Background: a flat steel lever, 15 mm thick, swings on a fixed pin and keeps two clamping jaws in step. It is too thin to guide itself, so it needs a hub.

- Lever: its middle is rounded at a radius of 55 mm about the pivot, and the hole there is cut to suit the hub.
- Bearing: a thin wrapped bush, 40 mm inside, 44 mm outside and 40 mm long, is pressed in.
- One end of the hub is level with the lever's lower face.
- Two links pull on the lever 28.5 mm above that face, with up to 63 kN together if a jaw jams while the clamp opens.
- The bush's seat must be round and square to the lever in the finished part.
- 60 a year.

The links pull well above the lever's own 15 mm, so the bearing has to reach past them or the lever would tip on its pin. A hub 40 mm long, as long as the bush, covers the 28.5 mm line with 11.5 mm to spare. The bush then sees 63 kN / (40 × 40) = 39 MPa on average, and more toward its upper end, since the links pull 8.5 mm above its middle.

I turn it from S355 hollow bar, 70 mm outside, with 1 mm chamfers on all edges. Around the 44 mm bore that leaves a 13 mm wall, stiff enough to keep the thin bush round. It also leaves nearly 20 mm of lever between the hub and the rounded edge.

The hub is welded into the lever, and welding pulls a bore out of shape. So the 44 mm seat is bored after welding, which makes it round and square in one go.

The part in OpenSCAD (millimetres):

```openscad
// Rocker hub.

$fn = 96;

LEAD_IN = 1;
PIVOT_BUSH = 44;
PIVOT_HUB = 70;
PIVOT_L = 40;

// A profile of [diameter, z], turned about z.
module turned(profile) {
    rotate_extrude()
        polygon([for (p = profile) [p[0] / 2, p[1]]]);
}

outside = PIVOT_HUB;
inside = PIVOT_BUSH;
length = PIVOT_L;
edge = LEAD_IN;

c = 2 * edge;

turned([
    [inside + c, 0],
    [outside - c, 0],
    [outside, edge],
    [outside, length - edge],
    [outside - c, length],
    [inside + c, length],
    [inside, length - edge],
    [inside, edge]
]);
```
